A cleaning robot charges through two of these when it stands on a plain dock. The dock's sprung contact presses from below with about 2 N and carries 0.9 A at 24 V.

Take the centre of the window in the robot's underside as datum, at its outer face, with y to the rear and z up. The window is 20.4 wide and 13.4 long, in a plastic floor 2 mm thick. The pad should stand slightly proud of it. A plastic boss, 4.4 across with a 1.7 mm hole, ends at y 10.5, z 8. A steel plate lies above at z 10, with a 7 mm hole over the boss. A lead has to be soldered on inside. The contacts slide across the pad as the robot drives up, on dusty and sometimes damp floors. We need 200,000 a year.

The contact must carry current, take solder and slide without corroding, so I choose brass strip, nickel plated. A progressive die suits 200,000 a year and makes it in one pass: pierce, notch, three bends, part.

The strip is 0.5 mm thick and 20 wide throughout, which leaves 0.2 mm to the window on each side. The face is 13 long. At the rear it rises 8.4 mm to a flange on the boss; since the boss stands at 8, the face comes out 0.4 proud. One screw through a 2.4 mm hole holds it, and the lead is soldered to the flange beside it.

At the front a 3 mm lip turns up into the window, so that a sliding contact meets a bend of 1 mm radius and no cut edge. With 2 N at that front edge the flange bends by 2 × 15 = 30 N mm at the boss. The boss holds only 4.4 mm of the flange's width, so I count on no more than that: 30 / (4.4 × 0.5² / 6) = 164 MPa. Half-hard brass strip, which yields above 250 MPa, bears this; soft strip may not, so the strip must be half-hard.

The part in CadQuery (millimetres):

```python
"""Charging pad. Face down at z = 0; a riser and a screw flange at the rear, a short lip at the front.

The datum, the window's centre at its outer face, is at z = 0.4 here. PAD_Y, PAD_Z, PAD_SCREW_Y and PAD_BOSS_Z
are places in the robot, where that datum is at y -116, z 12.
"""

import cadquery as cq

SMALL_CLEAR = 2.4
PAD_Y = -116
PAD_SIZE = (20, 13)
PAD_Z = 12
PAD_SCREW_Y = -105.5
PAD_BOSS_Z = 20
PAD_T = 0.5
PAD_LIP, PAD_FLANGE, PAD_PROUD = 3, 3.5, 0.4

half, rise = PAD_SIZE[1] / 2, PAD_BOSS_Z - PAD_Z + PAD_PROUD
end, t = PAD_SCREW_Y - PAD_Y + PAD_FLANGE, PAD_T

strip = (
    cq.Workplane("YZ")
    .moveTo(-half, PAD_LIP)
    .lineTo(-half, 2 * t)
    .tangentArcPoint((2 * t, -2 * t))
    .lineTo(half - 2 * t, 0)
    .tangentArcPoint((2 * t, 2 * t))
    .lineTo(half, rise - t)
    .tangentArcPoint((t, t))
    .lineTo(end, rise)
    .lineTo(end, rise + t)
    .lineTo(half + t, rise + t)
    .tangentArcPoint((-2 * t, -2 * t))
    .lineTo(half - t, 2 * t)
    .tangentArcPoint((-t, -t))
    .lineTo(-half + 2 * t, t)
    .tangentArcPoint((-t, t))
    .lineTo(-half + t, PAD_LIP)
    .close()
)
screw_hole = (
    cq.Workplane("XY", origin=(0, PAD_SCREW_Y - PAD_Y, rise - 1))
    .circle(SMALL_CLEAR / 2)
    .extrude(3)
)
pad = strip.extrude(PAD_SIZE[0] / 2, both=True).cut(screw_hole)

result = pad
```
